This is the left wall of a camera head beside the place where an operator lays parts in an inspection machine; there are two a cabinet, 80 a year. From its lower rear corner, an 8 mm floor plate runs 254 mm forward, a back plate stands between 94 and 190 mm up, and a lamp shelf lies 34 mm up, 138 mm forward; all are joined to its inner face. A removable lid on two cross ribs, joined likewise, falls from 196 mm high at the rear to 158 at 221 mm forward, and a window runs on from there to 252 mm forward and 129 high, then straight down. Part holders pass 12 mm below and may strike a trapped finger against the lower edge with up to 250 N, then hold it there with up to 89 N; a hand is allowed 280 N and 140 N.

The lower edge decides the thickness. A finger may be pressed against it, so the outer edge is rounded to 6 mm. Thin sheet has no room for that; 8 mm plate does, and leaves 2 mm of flat beside the floor.

The wall is 6061-T6, laser-cut, with the edges rounded afterwards, then welded to floor, back, shelf and ribs and powder-coated. At 8 mm it matches the floor plate, so both take the same weld heat.

The outline follows its neighbours and stands about 2 mm proud of lid and window. It is 198 mm high at the rear, 160 at 221 mm forward, and 130 at the front, 254 mm forward. The raised rim hides the lid's edge gap and takes knocks before the window does. The two upper front corners are rounded 20 mm and the lower one 4 mm, since hands work right beside them. A finger that reaches in lies across the outer edge up the front, and the holders' tips pass just below, so that edge can't stay square. It is rounded to 4 mm, like the lower corner, and so runs into the 6 mm lower edge without a ridge; the same round goes on along the top to the rear. The floor's square front edge stands 1.7 mm out of the wall's 4 mm corner, so the floor's designer is asked to round its lower front edge to 4 mm as well.

There are no holes: the lid is screwed to other pieces, and the window is glued in.

The model, in OpenSCAD:

```openscad
// Head side, lying on its outer face. The origin is the lower rear corner; x points to the rear, y up and z into the head.

$fn = 180;

PLATE_T = 8;  // aluminium plate, as thick as the floor
HEAD_L = 254;
HEAD_FRONT_H = 130;
HEAD_BROW = [33, 160];
HEAD_REAR_H = 198;
HEAD_EDGE_R = 6;
HEAD_FRONT_R = 4;  // lower front corner, and the outer edge up the front and along the top
BEND_R = 20;  // bends at the brow and the top of the front

eps = 1;
over = 20;  // the hull runs past the rear end, where it is cut square

brow = [HEAD_BROW[0] - HEAD_L, HEAD_BROW[1]];
front = [-HEAD_L, HEAD_FRONT_H];
top_a = atan2(HEAD_REAR_H - brow[1], -brow[0]);
brow_a = atan2(brow[1] - front[1], brow[0] - front[0]);

// Normal into the plate from an edge that rises at angle a
function inward(a) = [sin(a), -cos(a)];

// Centre of the bend at corner p, between edges at angles a and b
function bend_centre(p, a, b) =
    p + BEND_R * (inward(a) + inward(b)) / (1 + inward(a) * inward(b));

// A disc with its lower edge rounded
module rounded_disc(r, h) {
    rotate_extrude()
        polygon(concat(
            [[0, 0]],
            [for (t = [0:2:90])
                [r - HEAD_FRONT_R + HEAD_FRONT_R * sin(t), HEAD_FRONT_R - HEAD_FRONT_R * cos(t)]],
            [[r, h], [0, h]]
        ));
}

module head_side() {
    intersection() {
        hull() {
            // front and top, with the rounded outer edge
            for (c = [
                bend_centre(front, brow_a, 90),
                bend_centre(brow, top_a, brow_a),
                [0, HEAD_REAR_H] + BEND_R * inward(top_a) + over * [cos(top_a), sin(top_a)]
            ])
                translate(c)
                    rounded_disc(BEND_R, PLATE_T + eps);

            // lower outer edge
            translate([-HEAD_L, HEAD_EDGE_R, HEAD_EDGE_R])
                rotate([0, 90, 0])
                    rounded_disc(HEAD_EDGE_R, HEAD_L + over);

            // lower front corner
            translate([HEAD_FRONT_R - HEAD_L, HEAD_FRONT_R, HEAD_EDGE_R])
                cylinder(r = HEAD_FRONT_R, h = PLATE_T + eps - HEAD_EDGE_R);

            // lower rear corner
            translate([0, 0, HEAD_EDGE_R])
                cube([over, 1, PLATE_T + eps - HEAD_EDGE_R]);
        }

        // rear end and inner face
        translate([-HEAD_L - eps, -eps, -eps])
            cube([HEAD_L + eps, HEAD_REAR_H + 2 * eps, PLATE_T + eps]);
    }
}

head_side();
```
